Telescopic aluminium tubes slide in and out of their housings but must not turn in them. Each has two straight ribs, 4.8 mm wide and 3 mm high, and a roller runs on each rib.

The roller's bearing has an 8 mm bore and is 22 mm outside, with an outer ring 6 mm wide and an inner ring 7 mm wide. A lug touches one side of the inner ring, a screw head the other. The axle's centre is 13.23 mm from the top of the rib, and only a few hundredths of a millimetre of play are allowed there.

In the worst pose the rib presses on the roller with 1,800 N, and torque on the tube pushes it sideways with 350 N. Some rollers work in a hot cell. We build 240 a year.

The sideways push settles the material. Between lug and screw head there are 7 mm, and a groove for a 4.8 mm rib leaves thin flanges. I make the roller 6.7 mm wide and the groove 5.0 mm, so each flange is 0.85 mm thick. With 350 N at half its height, spread over about 10 mm of rim, it bends at some 330 MPa. That is past the yield of 6061 aluminium, so the roller is 42CrMo4, nickel plated for the cell.

The groove's floor has a radius of 13.2 mm, which leaves 0.03 mm to the rib. The flanges reach 2.3 mm down the 3 mm rib and stay 0.7 mm off the tube. Groove and bearing seat are turned in one chucking, because any runout would eat up that play.

CAD program (build123d, mm):

```python
"""Guide roller."""

from functools import cache
from build123d import *

LANE = 7
AXLE_D = 8
RIB_W = 4.8
ROLLER_R = 13.2
PULLEY_BEARING = (AXLE_D, 22, LANE)
PULLEY_FIT = 0.025


def outline(*corners):
    """A sketch through corners (u, v) or (u, v, radius)."""
    with BuildSketch() as sketch:
        Polygon(*[c[:2] for c in corners], align=None)
        for u, v, r in (c for c in corners if len(c) > 2):
            fillet(sketch.vertices().sort_by_distance((u, v, 0))[0], r)
    return sketch.sketch


def turned(*corners, lead=0.5):
    """Revolves corners (r, z), listed counter-clockwise, about z. Square outside corners get a lead-in chamfer; a third number sets another size."""
    points = []
    for before, here, after in zip(corners[-1:] + corners[:-1], corners, corners[1:] + corners[:1]):
        p, size = Vector(*here[:2]), here[2] if len(here) > 2 else lead
        a, b = Vector(*before[:2]) - p, Vector(*after[:2]) - p
        square = abs(a.dot(b)) < 1e-6 and a.cross(b).Z < 0 and p.X > 0 and min(a.length, b.length) > 2.4 * size > 0
        points += [p + a.normalized() * size, p + b.normalized() * size] if square else [p]
    revolve(Plane.XZ * outline(*[(p.X, p.Y) for p in points]), axis=Axis.Z)


@cache
def make_guide_roller():  # its groove takes a tube's rib
    core, rim, half, groove, bore = ROLLER_R, ROLLER_R + 2.3, LANE / 2 - 0.15, RIB_W / 2 + 0.1, PULLEY_BEARING[1] - PULLEY_FIT
    with BuildPart() as roller:
        turned((bore / 2, -half, 0.3), (rim, -half), (rim, -groove), (core, -groove), (core, groove), (rim, groove), (rim, half), (bore / 2, half, 0.3), lead=0)
    return roller.part


result = make_guide_roller()
```
